Anyone must be able to stop this robot mower by slapping a large panel on its back. The panel lies in a D-shaped well, 76 mm long and 150 wide, its straight side forward. It rides on a lever under the well that turns by 4° about a level axis, 30 mm ahead of the straight side and 2.5 mm above the well's floor.

The lever's flat top lies 3.5 mm below that floor. It has holes for 3.5 mm screws at 42 mm behind the axis in the middle, and at 66 mm, 40 to each side; above them the floor has 9 mm holes. Under the lever, 66 mm behind the axis in the middle, stands the stop switch: it opens when the lever has dropped 2.7 mm there, and would bottom at 7.7. Two springs of 14 mm diameter stand round the outer pair and need a seat 12.5 mm above the floor. The face should continue the domed shell, which on the centre line stands 16.7 mm above the floor at both ends of the well and 18.2 in its middle, and lies 3.9 lower at 75 to each side. Sun, rain and hard blows are normal; 10,000 a year.

Hard blows call for polycarbonate, in a UV-stabilised grade. The panel is a moulded shell with a 2.5 mm domed face and a 2 mm skirt, 73 x 148 mm, which leaves about 1.4 mm to the well all round.

Three posts of 7 mm pass through the floor with 1 mm of play and are screwed to the lever from below. The lever alone guides the panel, so there is no slide for dirt to jam. Dirt on the well's floor can still block it: the switch opens when the rear edge has dropped 2.7 x 104.6 / 66 = 4.3 mm of its 7.3, so a layer of more than 3 mm under that edge defeats the stop. The manual must ask for the well to be rinsed and the stop tried every week.

The skirt ends 7.3 mm above the floor. Its rear edge is 104.6 mm from the axis and drops 104.6 x tan 4° = 7.3 mm, so a slap ends on the well's floor and not on the switch. Crossed ribs round the outer posts form the spring seats. An engraved ring, 32 mm across and 0.6 deep, marks where to press. It doesn't tell a stranger what the panel does, so the word STOP is pad-printed on the dark panel: in white, 12 mm tall and about 45 wide, in the 20 mm between the ring and the straight side, which leaves 4 mm before and behind it. It reads from behind the mower, where the panel is nearest to hand. The ink must be a two-component one that stands sun and rain and whose solvents don't craze polycarbonate. Slaps and grit still wear it, so the manual must ask for a new panel when the word fades.

CAD program (FreeCAD, mm):

```python
"""Stop panel. The D-shaped stop button: a domed face with a ring, on three posts that are screwed to the stop lever.

x forward, y left, z up, from the ground under the mower's rear axle: the lever's axis lies at x = 20, z = 241, the well's floor at z = 238.5.
"""

import math
import FreeCAD as App
import Part
from FreeCAD import Vector

WALL, THIN = 3, 2.5
FINE_DRAFT = 0.7
BIG, MID, SMALL, TINY = 4.2, 3.5, 2.9, 2.5
PILOT_D = {BIG: 3.3, MID: 2.8, SMALL: 2.3, TINY: 2}
SIDES = (-1, 1)
CROWN_X, CROWN_Y, CROWN_DROP = (-180, 450), 300, 63
CROWN_Z = (234, 282, 256, 213, 178, 99)  # poles of the centre line, evenly spaced from tail to nose
PANEL_X, PANEL_L, PANEL_R, PANEL_CORNER, PANEL_GAP = -10, 76, 77, 14, 1.4
RING_X, RING_D = -48, 32
PANEL_FLOOR, SPRING_TOP = 238.5, 251
HINGE_X = 20
STOP_ANGLE = 4
STOP_AT = (-46, 0)
STOP_GAP = 1.5
STOP_PLUNGER = 23
SPRING_POSTS = [(STOP_AT[0], s * 40) for s in SIDES]
PANEL_POSTS = [*SPRING_POSTS, (-22, 0)]
POST_D = 7
SPRING_D = 14
COVER_TOP = 210


def tan(angle):
    return math.tan(math.radians(angle))


def polar(r, angle, x=0, y=0):
    return x + r * math.cos(math.radians(angle)), y + r * math.sin(math.radians(angle))


PANEL_SKIRT = PANEL_FLOOR + (HINGE_X - PANEL_X + PANEL_L - PANEL_GAP) * tan(STOP_ANGLE)  # its rear edge bottoms in the well
LEVER_Z = COVER_TOP - THIN + STOP_PLUNGER + STOP_GAP


def turned(*profile):
    """A body of revolution about z through (radius, z)."""
    points = [Vector(r, 0, z) for r, z in profile]
    face = Part.Face(Part.makePolygon(points + points[:1]))
    return face.revolve(Vector(0, 0, 0), Vector(0, 0, 1), 360)


def post(d, tip, root, draft=FINE_DRAFT):
    """A boss of diameter d at its tip, which thickens toward its root."""
    return turned((0, tip), (d / 2, tip), (d / 2 + abs(root - tip) * tan(draft), root), (0, root))


def pilot(size, mouth, depth):
    """The cored hole for a thread-forming screw, with its lead-in; depth is negative downward."""
    r, way = PILOT_D[size] / 2, math.copysign(1, depth)
    return turned((0, mouth), (r + 0.4, mouth), (r, mouth + 0.5 * way), (r - abs(depth) * tan(FINE_DRAFT), mouth + depth), (0, mouth + depth))


def rib(a, b, tip, root, t):
    """A drafted rib from a to b, t thick at its root."""
    run, lean = Vector(*b) - Vector(*a), abs(root - tip) * tan(FINE_DRAFT)
    length = run.Length
    along = Vector(run).normalize()
    across = Vector(-along.y, along.x, 0)
    wires = []
    for z, u, w in ((root, 0, t / 2), (tip, lean, t / 2 - lean)):
        corners = ((u, -w), (length - u, -w), (length - u, w), (u, w))
        points = [Vector(*a, z) + along * p + across * q for p, q in corners]
        wires.append(Part.makePolygon(points + points[:1]))
    return Part.makeLoft(wires, True, True)


def crown_z(x, y):
    t = (x - CROWN_X[0]) / (CROWN_X[1] - CROWN_X[0])
    return sum(math.comb(5, k) * t**k * (1 - t) ** (5 - k) * z for k, z in enumerate(CROWN_Z)) - CROWN_DROP * (y / CROWN_Y) ** 2


def crown(drop=0):
    """All that lies under the shell's doubly curved top."""
    x0, x1 = CROWN_X
    surface = Part.BezierSurface()
    surface.increase(5, 2)
    for k, z in enumerate(CROWN_Z):
        for j, side in enumerate((-1, 0, 1)):
            pole = Vector(x0 + (x1 - x0) * k / 5, side * CROWN_Y, z - drop + CROWN_DROP * (-1 if side else 1))
            surface.setPole(k + 1, j + 1, pole)
    return surface.toShape().extrude(Vector(0, 0, -300))


def panel_block(z0, z1, inset, draft):
    """The D of the stop panel; it widens upward by the draft."""
    sections = []
    for z in (z0, z1):
        d = inset - (z - SPRING_TOP) * tan(draft)
        centre, radius = PANEL_X - PANEL_L + PANEL_R, PANEL_R - d
        front, corner = PANEL_X - d, PANEL_CORNER - d
        # the corner arcs touch the straight side at y and the large arc at the angle
        x = front - corner
        y = math.sqrt((radius - corner) ** 2 - (x - centre) ** 2)
        angle = math.degrees(math.atan2(y, x - centre))
        mid_x, mid_y = polar(corner, angle / 2, x, y)
        end_x, end_y = polar(radius, angle, centre)
        right, left = Vector(front, -y, z), Vector(front, y, z)
        left_end, right_end = Vector(end_x, end_y, z), Vector(end_x, -end_y, z)
        sections.append(Part.Wire([
            Part.LineSegment(right, left).toShape(),
            Part.Arc(left, Vector(mid_x, mid_y, z), left_end).toShape(),
            Part.Arc(left_end, Vector(centre - radius, 0, z), right_end).toShape(),
            Part.Arc(right_end, Vector(mid_x, -mid_y, z), right).toShape(),
        ]))
    return Part.makeLoft(sections, True, True)


foot = LEVER_Z + WALL

room = panel_block(PANEL_SKIRT - 1, 262, PANEL_GAP + 2, -1).common(crown(THIN))
room = room.cut([rib(polar(-SPRING_D / 2 - 0.5, a, *p), polar(SPRING_D / 2 + 0.5, a, *p), SPRING_TOP, 260, 1.5) for p in SPRING_POSTS for a in (0, 60, 120)])  # the springs' seats

ring = turned((RING_D / 2 - 0.4, 250), (RING_D / 2 + 0.4, 250), (RING_D / 2 + 1, 262), (RING_D / 2 - 1, 262))
ring = ring.translated(Vector(RING_X, 0, 0)).cut(crown(0.6))

panel = panel_block(PANEL_SKIRT, 262, PANEL_GAP, -1).common(crown())
panel = panel.cut(room).cut(ring)
panel = panel.fuse([post(POST_D, foot, crown_z(*p) - THIN + 1).translated(Vector(*p, 0)) for p in PANEL_POSTS]).removeSplitter()
panel = panel.cut([pilot(MID, foot, crown_z(*p) - THIN - foot).translated(Vector(*p, 0)) for p in PANEL_POSTS])

# Finish: the word STOP is pad-printed on the face in white, 12 x 45, midway between ring and straight side, its letters' tops forward
result = panel
Part.show(result)
```
